Air and condensate from a steriliser's trap must reach an outlet in the cabinet's left wall. Take the vessel's axis and the floor as datum, with x to the right and y to the back.

The trap's fitting points straight down at x 100.6, y 215.7, with its mouth at height 349. The outlet's fitting points right, at y 215.7 and height 280, with its mouth at x −224. Both are compression fittings for 6 mm tube, which goes 10 mm in.

Between them stands a leg of the vessel. It covers x −20 to 20 and reaches back to y 206.5. The back panel's inner face is at y 250. The line sees up to 2.2 bar and 134 °C, but the flow is small. It is fitted by hand through the open back, before the outlet, which is then pushed over the tube's end from outside the wall. We need 1,500 a year.

Both fittings lie in one plane, y 215.7, so a single right-angle bend joins them. At that depth the tube passes the leg with 6 mm to spare and stays well inside the back panel.

I use copper tube, 6 mm outside with a 1 mm wall. It bends easily, the fittings' olives bite into it, and it stands the heat. Stress from 2.2 bar is under 1 MPa.

The bend's radius is 18 mm, three diameters, so the tube keeps its round bore. It leaves straight ends of 61 and 317 mm, far more than the 10 mm that each fitting takes.

From the trap's mouth the tube drops 69 mm to its level run, which leads condensate away from the trap. The long run is level, so steam pressure has to push the last water out.

The model, in OpenSCAD:

```openscad
// Vent tube.

$fn = 96;

eps = 0.01;

CAB = 500;
HALF = CAB / 2;
AIR_PORT = [65, 375];
// the trap's and the outlet's fittings, and the tube
PIPE_R = 238;
BRANCH_L = 26;
SOCKET_L = 10;
TUBE_D = 6;
TUBE_R = 18;
VENT_X = PIPE_R * cos(AIR_PORT[0]);
VENT_Y = PIPE_R * sin(AIR_PORT[0]);
VENT_Z = 280;
VENT_TOP = AIR_PORT[1] - BRANCH_L + SOCKET_L;
VENT_END = BRANCH_L - SOCKET_L - HALF;

wall = 1;

// Rod down from the trap's fitting, round the bend and along -x; extra lengthens both ends.
module rod(d, extra = 0) {
    // upright leg
    translate([VENT_X, VENT_Y, VENT_Z + TUBE_R - eps])
        cylinder(d = d, h = VENT_TOP - VENT_Z - TUBE_R + eps + extra);

    // bend
    translate([VENT_X - TUBE_R, VENT_Y, VENT_Z + TUBE_R])
        rotate([-90, 0, 0])
            rotate_extrude(angle = 90)
                translate([TUBE_R, 0])
                    circle(d = d);

    // level leg
    translate([VENT_END - extra, VENT_Y, VENT_Z])
        rotate([0, 90, 0])
            cylinder(d = d, h = VENT_X - TUBE_R - VENT_END + eps + extra);
}

difference() {
    rod(TUBE_D);
    rod(TUBE_D - 2 * wall, extra = 1);
}
```
